This upright forms one rear corner of a wooden bedside cabinet, 594 mm high, in rooms that change from dry to damp; 1,200 are needed a year. Measured from its inner face (towards the other rear post) and its front face, it meets an 18 mm side panel, flush outside at 42 mm, whose 5.8 mm thick tongue is centred 33 mm out and reaches 10 mm into the post. Two cross rails, 34 mm deep and 15 mm high, butt against the inner face, flush with the post's front face and with its top and bottom ends. A 6 mm back panel laps 15.5 mm over the post and must end flush with its rear, 40 mm back. At worst 400 N comes down on this corner.

The load hardly matters: 400 N on about 1,500 mm² is under 0.3 MPa. The joints set the section, 42 × 40 mm in solid oak, which shows at the cabinet's side. A groove 6 mm wide and 10.5 mm deep takes the tongue with 0.5 mm left at its bottom. A rebate 16 × 6 mm takes the back. Both run the full length, so a router cuts them in straight passes.

Each rail gets two 6 mm dowel holes, 8.5 and 25.5 mm from the front face. They are 16 mm deep and stop 14 mm short of the groove. They lie only 7.5 mm from the post's ends, because the rails are flush there; that is the weak spot of this piece. Three 2.1 mm pilots in the rebate take the back's screws.

CAD program (CadQuery, mm):

```python
"""Rear post."""

import cadquery as cq

POST_W = 42
POST_D = 40
RAIL_H, TOP_RAIL_H = 15, 20
DOOR_OPENING, DRAWER_OPENING = 446, 98
SIDE_T = 18
THIN_T = 6
GROOVE_W = 6
TONGUE = 10
BACK_LAP, PLAY = 16, 0.5  # rebate for the back; room round a panel's edge
MID_RAIL_Z = RAIL_H + DOOR_OPENING
CASE_H = MID_RAIL_Z + RAIL_H + DRAWER_OPENING + TOP_RAIL_H
REAR_RAIL_D = POST_D - THIN_T
REAR_RAIL_Z = (CASE_H - RAIL_H) / 2  # from mid height
DOWEL_D = 6
DOWEL_L = 30
BACK_POST_SCREWS = (-230, 0, 230)
PILOT = {2: 1.5, 3: 2.1, 3.5: 2.5, 4: 2.8}  # drills by screw size
PILOT_L = 15
DOWEL_HOLE = DOWEL_L / 2 + 1
HANDS = (-1, 1)


def dowel_y(depth):
    return depth / 4, 3 * depth / 4


GROOVE_X = POST_W - SIDE_T / 2

groove = (
    cq.Workplane("XY", origin=(GROOVE_X, 0, 0))
    .box(GROOVE_W, TONGUE + PLAY, CASE_H, centered=(True, False, True))
)
rebate = (
    cq.Workplane("XY", origin=(0, REAR_RAIL_D, 0))
    .box(BACK_LAP, THIN_T, CASE_H, centered=(False, False, True))
)
dowel_holes = (
    cq.Workplane("YZ")
    .pushPoints([(y, s * REAR_RAIL_Z) for y in dowel_y(REAR_RAIL_D) for s in HANDS])
    .circle(DOWEL_D / 2)
    .extrude(DOWEL_HOLE)
)
screw_holes = (
    cq.Workplane("XZ", origin=(0, REAR_RAIL_D, 0))
    .pushPoints([(BACK_LAP / 2, z) for z in BACK_POST_SCREWS])
    .circle(PILOT[3] / 2)
    .extrude(PILOT_L)
)

result = (
    cq.Workplane("XY")
    .box(POST_W, POST_D, CASE_H, centered=(False, False, True))
    .cut(groove)
    .cut(rebate)
    .cut(dowel_holes)
    .cut(screw_holes)
)
```
